A scan head hangs on the front of a T-slot beam, and this part joins the two. Datum: middle of the head's width, level with its underside; x to the right, z up.
1. The head's back is 174 mm wide. It has M6 threads 10 mm deep at x = ±67, z = 13.5 and 50, and 4 mm dowels at x = ±67, z = 32 that stand out 5 mm. Two water unions stick out of its right side at z = 71.5, from x = 88.5 to 119; the axis of the rear one is 39 mm in front of the head's back.
2. The beam's front face is flat, with slots along x at z = -6.3, 18.7, 43.7 and 68.7, taking M6 slot nuts.
3. The space between head and beam is 10 mm.
4. The head weighs 55 N, acting 85 mm in front of the beam.
5. The head must go on and off the beam as a finished unit, from the front.
6. Make 25 a year.

The head arrives finished, so its own screws must go in from behind beforehand, and the beam screws must stay in reach beside it. I put the beam screws at x = ±101, where their counterbores clear the head's side by 8.5 mm. That makes the plate 217 mm wide. The upper right screw lies behind the water unions, where no straight key gets to it; the short arm of an angled 5 mm key, 28 mm long, fits into the 32 mm between the rear union and the plate.

Four M6 screws hold it, in the slots at z = 18.7 and 68.7. The head's moment is 55 × 0.085 = 4.7 N m; over 50 mm between rows that is 47 N a screw.

The plate is milled from 6061-T6, 10 mm thick to fill the gap. The head's screws sink 6.4 mm into the back, so the plate lies flat on the beam. A reamed hole of 4.02 mm slips over the right dowel and places the head; a slot along x, 4.05 mm wide and 5 mm long, slips over the left one and keeps the head square. With two round holes the plate would only go on if its 134 mm between holes matched the head's dowels within 0.02 mm, which two parts milled separately can miss; the slot allows 0.5 mm either way. Its width is milled, not reamed, and holds ±0.02 mm, so at 4.03 mm or more it still goes over the dowel.

The plate rises to z = 137.4 and has a third pair of beam holes and two plain 5 mm holes, which this mounting doesn't use. It is anodised black.

CAD program (build123d, mm):

```python
"""Adapter plate.

The origin lies in the beam's face, at the middle of the head's width and level with its underside.
x runs to the right, y up (the brief's z) and z forward, from the beam to the head.
"""

import math
from dataclasses import dataclass
from build123d import *

CLEARANCE = {2: 2.4, 2.5: 2.9, 3: 3.4, 4: 4.5, 5: 5.5, 6: 6.6}
SEAT = {2.5: 5, 3: 6, 4: 8, 5: 9.5, 6: 11}  # counterbores for ISO 4762 heads
SUNK_HEAD = 2.24  # ISO 10642: head over shank
POINT = 0.5 / math.tan(math.radians(59))  # height of a drill's point over its diameter
LEAD_IN = 0.3
DOWEL = 4
DOWEL_DEPTH = 5
PIN_FIT = 0.02  # a pin's hole is reamed so much under where it is pressed, and over where it slides
DOWEL_SLIP = DOWEL + PIN_FIT
UP = (0, 0, 1)
DOWN = (0, 0, -1)
BOTH = (-1, 1)


@dataclass(frozen=True)
class Holes:
    """Like holes that enter a face at spots and run along way."""

    spots: list
    way: tuple
    drill: float
    depth: float
    through: bool = False
    tap: float = 0
    pitch: float = 0
    ream: float = 0
    finished: float = 0  # depth of the thread or of the reamed part
    seat: tuple = ()  # counterbore: diameter, depth
    sink: float = 0  # diameter of a 90 degree countersink


def clear(m, spots, way, length, seat=0, sunk=False):
    return Holes(spots, way, CLEARANCE[m], length, True, seat=(SEAT[m], seat) if seat else (), sink=SUNK_HEAD * m * sunk)


def reamed(d, spots, way, length=DOWEL_DEPTH + 0.5, through=False):
    return Holes(spots, way, round(d - 0.2, 1), length if through else length + 1, through, ream=d, finished=length, sink=d + 2 * LEAD_IN)


def row(count, pitch):
    return [(k - (count - 1) / 2) * pitch for k in range(count)]


def facing(spot, way):
    """The place at spot whose z axis looks along way."""
    return Plane(spot, z_dir=way).location


def prism(plane, points, length, mode=Mode.ADD):
    """A polygon on plane, extruded along its normal. A corner (x, y, r) is rounded."""
    with BuildSketch(plane, mode=Mode.PRIVATE) as section:
        Polygon(*[p[:2] for p in points], align=None)
        for x, y, radius in (p for p in points if len(p) == 3):
            fillet(section.vertices().sort_by_distance((x, y, 0))[0], radius)
    extrude(section.sketch, amount=length, dir=plane.z_dir, mode=mode)


def turned(points, mode=Mode.ADD):
    """A half section (radius, z) revolved about z."""
    with BuildSketch(Plane.XZ, mode=Mode.PRIVATE) as section:
        Polygon(*points, align=None)
    return revolve(section.sketch, Axis.Z, mode=mode)


def drill(*table):
    for h in table:
        r = (h.tap or h.ream or h.drill) / 2
        side = [(r, 0)]
        if h.seat:
            side = [(h.seat[0] / 2, 0), (h.seat[0] / 2, h.seat[1]), (r, h.seat[1])]
        if h.sink:
            side = [(h.sink / 2, 0), (r, h.sink / 2 - r)]
        if h.through:
            side += [(r, h.depth), (0, h.depth)]
        else:
            side += [(r, h.finished), (h.drill / 2, h.finished)] if h.finished else []
            side += [(h.drill / 2, h.depth), (0, h.depth + POINT * h.drill)]
        with BuildPart(mode=Mode.PRIVATE) as hole:
            turned([(0, 0), *side])
        with Locations(*[facing(spot, h.way) for spot in h.spots]):
            add(hole.part, mode=Mode.SUBTRACT)


def mirrored(half):
    """A section that is symmetric about its second axis, from its right half."""
    return [*half, *[(-p[0], *p[1:]) for p in reversed(half)]]


GRID = 25
BOARD_T = 12.7
PROFILE_W = 100
POST_H = 250
BEAM_Z = BOARD_T + POST_H + PROFILE_W / 2
BEAM_SLOTS = [BEAM_Z + z for z in row(4, GRID)]
HEAD_Z = 281.5
HEAD_LEFT = -115
HEAD_RIGHT = 59
HEAD_MIDDLE = (HEAD_LEFT + HEAD_RIGHT) / 2
BACK_SCREWS, BACK_DOWELS = [(x, z) for x in (-95, 39) for z in (13.5, 50)], [(-95, 32), (39, 32)]
ADAPTER_L, ADAPTER_T, ADAPTER_CORNER, ADAPTER_SCREW_X = 217, 10, 12.5, 101
ADAPTER_MIDDLE = BEAM_SLOTS[3] - HEAD_Z
ADAPTER_H = 2 * ADAPTER_MIDDLE
ADAPTER_OUTLINE = mirrored([(ADAPTER_L / 2 - ADAPTER_CORNER, 0), (ADAPTER_L / 2, ADAPTER_CORNER), (ADAPTER_L / 2, ADAPTER_H - 3), (ADAPTER_L / 2 - 3, ADAPTER_H)])
ADAPTER_BEAM = clear(6, [(k * ADAPTER_SCREW_X, ADAPTER_MIDDLE + y, ADAPTER_T) for y in row(3, 2 * GRID) for k in BOTH], DOWN, ADAPTER_T, seat=6.2)
ADAPTER_ALIGN = Holes([(k * ADAPTER_SCREW_X, ADAPTER_MIDDLE - GRID, ADAPTER_T) for k in BOTH], DOWN, 5, ADAPTER_T, True)
ADAPTER_HEAD = clear(6, [(x - HEAD_MIDDLE, z, 0) for x, z in BACK_SCREWS], UP, ADAPTER_T, seat=6.4)
ADAPTER_PINS = reamed(DOWEL_SLIP, [(x - HEAD_MIDDLE, z, ADAPTER_T) for x, z in BACK_DOWELS[1:]], DOWN)
ADAPTER_SLOT = (BACK_DOWELS[0][0] - HEAD_MIDDLE, BACK_DOWELS[0][1])  # one dowel places the head; the other only aligns it, in a slot along x
ADAPTER_SLOT_L, ADAPTER_SLOT_W, ADAPTER_SLOT_DEPTH = DOWEL + 1, DOWEL + 0.05, DOWEL_DEPTH + 0.5  # the width holds +-0.02

with BuildPart() as plate:
    prism(Plane.XY, ADAPTER_OUTLINE, ADAPTER_T)
    with BuildSketch(Plane.XY.offset(ADAPTER_T)):
        with Locations(ADAPTER_SLOT):
            SlotOverall(ADAPTER_SLOT_L, ADAPTER_SLOT_W)
    extrude(amount=-ADAPTER_SLOT_DEPTH, mode=Mode.SUBTRACT)
    chamfer(plate.edges(Select.LAST).group_by(Axis.Z)[-1], LEAD_IN)
    drill(ADAPTER_BEAM, ADAPTER_ALIGN, ADAPTER_HEAD, ADAPTER_PINS)

result = plate.part
```
